On the countershaft of a cart's belt drive, a brass pulley must stand 17.5 mm from the bearing beside it. The shaft is 15 mm in diameter. The pulley's keyway, 5 mm wide, runs right through it and reaches 9.8 mm from the axis. The bearing's inner ring is 20.4 mm across at its face and must be the only part of the bearing touched. An M6 screw in the shaft's end clamps everything from the pulley to the inner ring together with about 10 kN, and all of it turns as one. Between bearing and pulley the shaft passes through a 28 mm hole in a fixed plate. One piece a year, in dusty outdoor air.

This is a plain sleeve, 17.5 mm long, turned from free-cutting steel bar and zinc plated against damp. The length is the only size that places the pulley, so both ends are faced square.

The outside is 20 mm. That stays within the inner ring's face, so nothing rubs on the seal or the outer ring, and it leaves 4 mm all round in the fixed plate. The bore is 15.2 mm and slides over the shaft freely; the clamped faces do the locating.

Chamfers of 0.4 mm leave a ring 16 to 19.2 mm across to take the clamp force, about 88 mm². At 10 kN that is some 113 MPa, which the steel bears without setting. At the pulley the keyway takes 8 mm² from the ring, so the brass bears some 124 MPa. Thick brass bar can yield at little over 100 MPa, so the screw is tightened fully, slackened and tightened again: the brass then sets before the screw has to keep its tension.

The part in CadQuery (millimetres):

```python
"""Shaft collar."""

import cadquery as cq

BORE = 15
COLLAR_D = 20
DRUM_HALF = 312
DISC_T = 8
DISC_IN = DRUM_HALF - DISC_T
BRASS_X = -321.5
EDGE = 0.4

result = (
    cq.Workplane("XY")
    .circle(COLLAR_D / 2)
    .circle((BORE + 0.2) / 2)
    .extrude(-DISC_IN - BRASS_X)
    .edges("%CIRCLE")
    .chamfer(EDGE)
)
```
